- Lid on top of a patrol robot's camera column, over a radio with inner aerials and a smoke detector.
- Datum: centre of the seam where it meets the tray below.
- Tray rim: 152 mm across the robot and 128 fore and aft, corners of 24 mm radius.
- The tray has four 3.4 mm holes for screws from outside, front and back, 41 mm to each side and 10 mm under the seam. Behind them its inner faces are at 50 mm fore and aft. The tray is 19 mm deep inside.
- Radio, detector and their leads rise up to 20 mm above the seam.
- At most 52 mm above the seam, which makes the robot 1000 mm high.
- Air for the detector comes through the tray.
- Hands will lean on it. 100 a year, painted white.

Metal would shut the radio in, and a lid this size would need a mould if it were moulded. Printed PA12 solves both at 100 a year, and allows a shape that narrows on every side: from 152 × 128 mm at the seam to 92 × 77 at the top, 52 mm up.

The crown is 3 mm. The walls are about 3 mm at the seam, but thin to about 2 mm some 30 mm up, where the inner and outer curves draw together. That still stands a hand: 200 N spread over a strip of wall 80 mm wide and 55 mm high, free to turn at both ends, gives 200 × 55 / 8 = 1375 N mm on 80 × 2² / 6 = 53 mm³, or 26 MPa, of the 45 or so that printed PA12 bears. Inside there is 49 mm of height, more than the leads need.

Screws from above would show and let dust in. Instead, four tabs reach 15 mm down into the tray and stand 0.3 mm off its inner faces. Each has a 2.3 mm hole, 10 mm deep, for a 2.9 mm tapping screw from the side. Above the seam, 8 mm thick blocks tie the tabs to the wall, so a pull on a screw doesn't peel them off. The tabs end 4 mm above the tray's floor.

That play is for the printing, which can put each part out by 0.3 mm. The tray's faces are 100 mm apart, and tabs that measured 100 mm over their outer faces would jam. With those faces at 49.7 mm fore and aft they measure 99.4 mm, and the 0.6 mm left covers both parts' errors.

The part in CadQuery (millimetres):

```python
"""Cap. The centre of the seam is at (0, 0, 948), and the front is -y."""

import math
import cadquery as cq

COVER_WALL = 3
TRAY_ROWS = [(926, 62, -50, 50, 20), (948, 76, -64, 64, 24)]  # z, half width, front, back, corner
CAP_ROWS = [TRAY_ROWS[1], (966, 69, -60, 57, 23), (988, 59, -55, 46, 22), (997, 53, -51, 39, 20), (1000, 46, -45, 32, 17)]
CAP_SCREW_X, CAP_SCREW_Z, CAP_TAB_Y = 41, 938, 49.7  # the tabs stand 0.3 off the tray's inner faces, which are at 50


def outline(z, w, y0, y1, r, inset=0):
    """A rounded rectangle at height z, moved inwards by inset."""
    w, y0, y1, r = w - inset, y0 + inset, y1 - inset, r - inset
    m = r * (1 - math.sqrt(0.5))
    return (
        cq.Workplane("XY", origin=(0, 0, z))
        .moveTo(w - r, y0)
        .threePointArc((w - m, y0 + m), (w, y0 + r))
        .lineTo(w, y1 - r)
        .threePointArc((w - m, y1 - m), (w - r, y1))
        .lineTo(-w + r, y1)
        .threePointArc((-w + m, y1 - m), (-w, y1 - r))
        .lineTo(-w, y0 + r)
        .threePointArc((-w + m, y0 + m), (-w + r, y0))
        .close()
        .val()
    )


def cap_body(rows, inset=0):
    return cq.Workplane(obj=cq.Solid.makeLoft([outline(*row, inset) for row in rows]))


CAP_SEAM = TRAY_ROWS[1][0]

rooms = [*CAP_ROWS[:3], (CAP_ROWS[4][0] - COVER_WALL, CAP_ROWS[3][1] - 2, CAP_ROWS[3][2] + 2, CAP_ROWS[3][3] - 2, CAP_ROWS[3][4] - 1)]
tab_roots = (
    cq.Workplane("XY", origin=(0, 0, CAP_SEAM))
    .rarray(2 * CAP_SCREW_X, CAP_TAB_Y - 10 + 80, 2, 2)
    .rect(10, 80 - (CAP_TAB_Y - 10))
    .extrude(8)
)
room = cap_body(rooms, COVER_WALL + 0.3).cut(tab_roots)

# tabs that reach into the tray
tabs = (
    cq.Workplane("XY", origin=(0, 0, CAP_SCREW_Z - 5))
    .rarray(2 * CAP_SCREW_X, 2 * (CAP_TAB_Y - 5), 2, 2)
    .rect(10, 10)
    .extrude(CAP_SEAM - (CAP_SCREW_Z - 5))
)
screw_holes = (
    cq.Workplane("XZ")
    .pushPoints([(-CAP_SCREW_X, CAP_SCREW_Z), (CAP_SCREW_X, CAP_SCREW_Z)])
    .circle(2.3 / 2)
    .extrude(CAP_TAB_Y + 1, both=True)
)
cap = cap_body(CAP_ROWS).cut(room).union(tabs).cut(screw_holes)

result = cap
```
